- Tilting housing of a robot's wrist. It holds the hollow tool spindle and its bevel gears.
- Datum: wrist centre; tilt axis Y, spindle axis X.
- It tilts between fork cheeks 114 mm apart.
- Tilt reducer: face at Y −50, spigot Ø70, six M4 on a 46 circle, Ø4 pin at X 23. A bearing carrier, spigot Ø33 and flange Ø58, comes in from +Y and shares those screws.
- Journal at the other side: face at Y 48, Ø73.6, spigot Ø59.7 with an O-ring, four M3 on a 67 circle.
- Spindle bearing: outside Ø86, rear face at X 67; its clamp ring has eight M3 on a 96 circle. Rear seal Ø62 × 7 at X −46.
- Bevel wheel Ø78.2, fitted from the front.
- Tool load 120 N; 69 N m peak about Y.
- Greased inside; IP54. 500 a year.

Two axes cross here, so the body is two short barrels that meet at right angles with a 5 mm fillet. Its side faces lie at Y ±53, which leaves 4 mm to each cheek.

Every kilogram here loads the joints behind it, so I choose A356. A sand core forms the crossed inside, and the seats are milled. The wall is about 6 mm round the middle of the spindle and thicker towards the front bearing.

The front bore of Ø82 lets the 78.2 mm wheel pass, and the Ø86 seat ahead of it takes the bearing. On the reducer's side a 5 mm floor is clamped between reducer and bearing carrier by the six shared screws. At 69 N m each carries 69 / 0.023 / 6 = 500 N.

The spigot centres the body, so the pin gets a radial slot, 4 × 6 mm, and only sets the angle. The journal's bore has a 30° lead-in that spares its O-ring.

The part in CadQuery (millimetres):

```python
"""Wrist body."""

import math
import cadquery as cq

STOCK = 3  # on the machined faces of a casting
LEAD = 0.8  # lead-in chamfer of a seat
SEAL_SLOPE = 30  # of a lead-in that rubber slides over
PITCH = {3: 0.5}
CLEAR = {4: 4.5}
PORT_THREAD = 10  # for a grease plug, DIN 908 M10 x 1
NOTCH_W, NOTCH_DEEP = 4, 3  # at an axis' zero, one gauge key drops into a notch of each link

J5_SEAT = -64
WRIST_REAR, WRIST_FRONT, WRIST_SIDE, WRIST_BOSS = -46, 72, 53, 44
WRIST_BARREL = [(37, WRIST_REAR - STOCK), (44, -30), (48.5, 0), (52, 36), (53.2, 60), (53.5, WRIST_FRONT + STOCK)]  # radius, X
WRIST_ROOM = [(0, -80), (27, -80), (27, -35), (36, -27), (42, -2), (43, 48), (38, 56), (38, 105), (0, 105)]
J5_OUTPUT = J5_SEAT + 14
J5_OUTPUT_D, J5_OUTPUT_PCD = 70, 46
J6_BEARING, J6_BEARING_X = (70, 86, 8), 67  # slim crossed roller bearing
REAR_SEAL = (50, 62, 7)
QUILL_FLOOR = -45
QUILL_D = 33
RETAINER_PCD = 96
TRUNNION_PCD = 67
J5_DOWEL_SLOT = (6, 4)  # the spigot centres the body; in its radial slot the dowel only clocks it


def on_x(x, y=0, z=0, way=1):
    return cq.Plane((x, y, z), (0, 1, 0), (way, 0, 0))


def on_y(y, x=0, z=0, way=1):
    return cq.Plane((x, y, z), (1, 0, 0), (0, way, 0))


def on_z(z, x=0, y=0, way=1):
    return cq.Plane((x, y, z), (1, 0, 0), (0, 0, way))


def half_plane(axis):
    """The plane of (radius, height) about the normal of axis."""
    return cq.Workplane(cq.Plane(axis.origin, axis.xDir, -axis.yDir))


def turned(profile, axis):
    """Revolves a closed run of (radius, height) about the normal of axis."""
    return half_plane(axis).polyline(profile).close().revolve(360, (0, 0), (0, 1))


def barrel(curve, axis):
    """A body of revolution under a smooth curve of (radius, height); its seam lies away from the axes."""
    return (
        half_plane(axis.rotated((0, 0, 200)))
        .spline(curve)
        .lineTo(0, curve[-1][1])
        .lineTo(0, curve[0][1])
        .close()
        .revolve(360, (0, 0), (0, 1))
    )


def blended(a, b, radius):
    """Two cast bodies, with a fillet where they meet."""
    shells = [a.shells().val(), b.shells().val()]

    def shared(edge):
        middle = cq.Vertex.makeVertex(*edge.positionAt(0.5).toTuple())
        return all(s.distance(middle) < 0.05 for s in shells)

    return a.union(b).edges().filter(shared).fillet(radius)


def skim(face, w, height=STOCK + 2):
    """The stock on a face, over a circle of diameter w."""
    return cq.Workplane(face).circle(w / 2).extrude(height)


def seat(face, d, depth, lead=LEAD, slope=45):
    """A round bore with a flat floor, sunk into a face; slope is that of the lead-in, from the axis."""
    mouth = [(d / 2, 0)]
    if lead:
        mouth = [(d / 2 + lead, 0), (d / 2, -lead / math.tan(math.radians(slope)))]
    return turned([(0, 0), *mouth, (d / 2, -depth), (0, -depth)], face)


def tapped(face, pcd, n, d, depth):
    """Tapped holes on a bolt circle that straddle the axes, with their deeper pilot holes."""
    places = cq.Workplane(face).polarArray(pcd / 2, 180 / n, 360, n)
    threads = places.circle(d / 2).extrude(-depth)
    pilots = (
        cq.Workplane(face)
        .polarArray(pcd / 2, 180 / n, 360, n)
        .circle((d - PITCH[d]) / 2)
        .extrude(-(depth + 2.5 * PITCH[d]))
    )
    return threads.union(pilots)


# casting
boss = barrel(
    [
        (WRIST_BOSS - 2, -WRIST_SIDE - STOCK),
        (WRIST_BOSS, -30),
        (WRIST_BOSS + 1, 0),
        (WRIST_BOSS, 30),
        (WRIST_BOSS - 2, WRIST_SIDE + STOCK),
    ],
    on_y(0),
)
body = blended(boss, barrel(WRIST_BARREL, on_x(0)), 5)

room = turned(WRIST_ROOM, on_x(0)).union(
    cq.Workplane(on_y(QUILL_FLOOR + 2)).circle(28).extrude(90 - (QUILL_FLOOR + 2))
)
body = body.cut(room)

# machined faces
body = body.cut(skim(on_x(WRIST_FRONT), 120))
body = body.cut(skim(on_x(WRIST_REAR, way=-1), 90))
for way in (1, -1):
    body = body.cut(skim(on_y(way * WRIST_SIDE, way=way), 92))

# seats
for tool in (
    seat(on_x(WRIST_FRONT), J6_BEARING[1], WRIST_FRONT - J6_BEARING_X, 0.5),  # bearing
    seat(on_x(J6_BEARING_X), 82, 15, 0),  # shoulder
    seat(on_x(WRIST_REAR, way=-1), REAR_SEAL[1], REAR_SEAL[2]),  # rear seal
    seat(on_y(-WRIST_SIDE, way=-1), J5_OUTPUT_D, WRIST_SIDE + J5_OUTPUT),  # J5 output
    seat(on_y(J5_OUTPUT, way=-1), QUILL_D, 9, 0),  # quill
    seat(on_y(WRIST_SIDE), 74, 5),  # trunnion
    seat(on_y(WRIST_SIDE - 5), 60, 24, 0.6, SEAL_SLOPE),  # port
    seat(on_y(QUILL_FLOOR + 21), 59.5, 21, 0),  # quill floor
):
    body = body.cut(tool)

# retainer
body = body.cut(tapped(on_x(WRIST_FRONT), RETAINER_PCD, 8, 3, 9))

# J5 output
body = body.cut(
    cq.Workplane(on_y(J5_OUTPUT, way=-1))
    .polarArray(J5_OUTPUT_PCD / 2, 30, 360, 6)
    .circle(CLEAR[4] / 2)
    .extrude(-6)
)

# trunnion
body = body.cut(tapped(on_y(WRIST_SIDE - 5), TRUNNION_PCD, 4, 3, 7))

# grease
body = body.cut(
    turned(
        [(0, 4), (8, 4), (8, -3), (5, -3), (5, -3 - PORT_THREAD), (0, -3 - PORT_THREAD)],
        on_z(-53, 38, 0, -1),
    )
)

# J5 dowel
body = body.cut(
    cq.Workplane(on_y(QUILL_FLOOR, J5_OUTPUT_PCD / 2, 0, -1))
    .slot2D(*J5_DOWEL_SLOT)
    .extrude(QUILL_FLOOR - J5_OUTPUT)
)

# zero notch
body = body.cut(
    cq.Workplane(on_y(53.5 - NOTCH_DEEP, (56 + 69) / 2))
    .slot2D(69 - 56, NOTCH_W)
    .extrude(NOTCH_DEEP + STOCK)
)

result = body
```
